- Closes the top of an underwater vehicle's upper shell, over a screw well that service staff must reach.
- Datum: nose of the vehicle, on the camera's axis; y aft, z up.
- Seat: an arch along the vehicle, of 557.8 mm radius, with its crest at y 186, z 102.8. It is about 58 mm wide and free from y 54 to 192.
- The seat has two round dishes, at y 78 and 162. Each is upright, with a level floor, and is 6 mm deep in the middle, 42 mm across at the mouth and 32 mm at the floor, with an M4 thread in the middle.
- Two round-headed fittings, 26 mm across and 4 mm high, screw into those threads. They must not stand proud, or the tether will catch on them.
- The well, about 8 mm across, is at y 124.
- Floods freely, so no pressure load; knocks, sun and salt water. 1,000 a year.

This is a skin with water on both sides, so 2.2 mm of PC-ABS is enough. It follows the seat's arch and is 57 mm wide and 137 mm long, just inside the free length, with 14 mm corner radii.

The cover dips into both dishes. That locates it in both directions without pegs, and the two fittings clamp the dish floors straight onto the shell. Each dish is 6 mm deep inside at its middle, so a head 4 mm high would lie 2 mm below the surface there. But the floors are level, and at the front dish the arch falls 11° toward the nose. At the front edge of that head's flat top, 9 mm ahead of the middle, the surface is 1.85 mm lower and the head would be only 0.15 mm below it. Moulding tolerance can use that up, and then a tether can catch. So the fittings' designer is asked to bring the heads down to 3 mm, with the flat top still 18 mm across, which leaves 1.15 mm. The floor is 30 mm across for the 26 mm head, with a 4.5 mm hole for the thread.

Undoing two fittings bares the well.

It is moulded in a tool parted along the arched underside. The dishes flare outward and the edge has 1° of draft, so nothing needs a slide. The cones that cut the dishes are 12 mm high. At 10 mm the front one would stop just under the surface at the back, and leave an overhanging film up to 0.08 mm thick and 0.5 mm long that the tool can't release.

The model, in CadQuery:

```python
"""Spine cover."""

import math
import cadquery as cq

CLEAR = {2: 2.4, 2.2: 2.5, 2.5: 2.9, 2.9: 3.3, 3: 3.4, 4: 4.5}  # ISO 273 medium; 2.2 and 2.9 are for thread-forming screws
DRAFT = 1
SPINE_R, SPINE_CREST, SPINE_T = 560, (186, 105), 2.2  # the spine's arch: radius, y and z of its crest
SPINE_Y, SPINE_W = (54, 192), 58
FITTING_Y = (78, 162)
DISH_D = 40
DISH_FLOOR_D = 30
DISH_DEPTH = 6


def rounded(w, h, r):
    return cq.Sketch().rect(w, h).vertices().fillet(r)


def wedge(x, y, z0, z1, w, l, r=1, draft=DRAFT):
    """A block with drafted sides: w by l at z0, wider toward z1."""
    grow = abs(z1 - z0) * math.tan(math.radians(draft))
    return (
        cq.Workplane("XY", origin=(x, y, z0))
        .placeSketch(
            rounded(w, l, r),
            rounded(w + 2 * grow, l + 2 * grow, r).moved(cq.Location((0, 0, z1 - z0))),
        )
        .loft(ruled=True)
    )


def spine_arch(depth=0):
    return (
        cq.Workplane("YZ", origin=(-100, SPINE_CREST[0], SPINE_CREST[1] - SPINE_R))
        .circle(SPINE_R - depth)
        .extrude(200)
    )


def spine_z(y):
    return SPINE_CREST[1] - SPINE_R + math.sqrt(SPINE_R ** 2 - (y - SPINE_CREST[0]) ** 2)


def dish(y, depth=0):
    """The round recess for a fitting of the spine, at that depth under the cover's face."""
    flare, r = (DISH_D - DISH_FLOOR_D) / 2 / DISH_DEPTH, DISH_FLOOR_D / 2 + 0.5 * depth
    h = 12 + depth  # ends above the arch, which rises 4 mm behind the front dish
    floor = cq.Vector(0, y, spine_z(y) - DISH_DEPTH - depth)
    return cq.Workplane(obj=cq.Solid.makeCone(r, r + flare * h, h, floor, cq.Vector(0, 0, 1)))


def insert_z(y):
    return spine_z(y) - DISH_DEPTH - SPINE_T


cover = wedge(0, sum(SPINE_Y) / 2, 108, 80, SPINE_W - 1, SPINE_Y[1] - SPINE_Y[0] - 1, 14)
cover = cover.cut(spine_arch(SPINE_T))
for y in FITTING_Y:
    cover = cover.union(dish(y, SPINE_T))
cover = cover.intersect(spine_arch())
for y in FITTING_Y:
    screw_hole = cq.Workplane("XY", origin=(0, y, insert_z(y))).circle(CLEAR[4] / 2).extrude(5, both=True)
    cover = cover.cut(dish(y)).cut(screw_hole)

result = cover
```
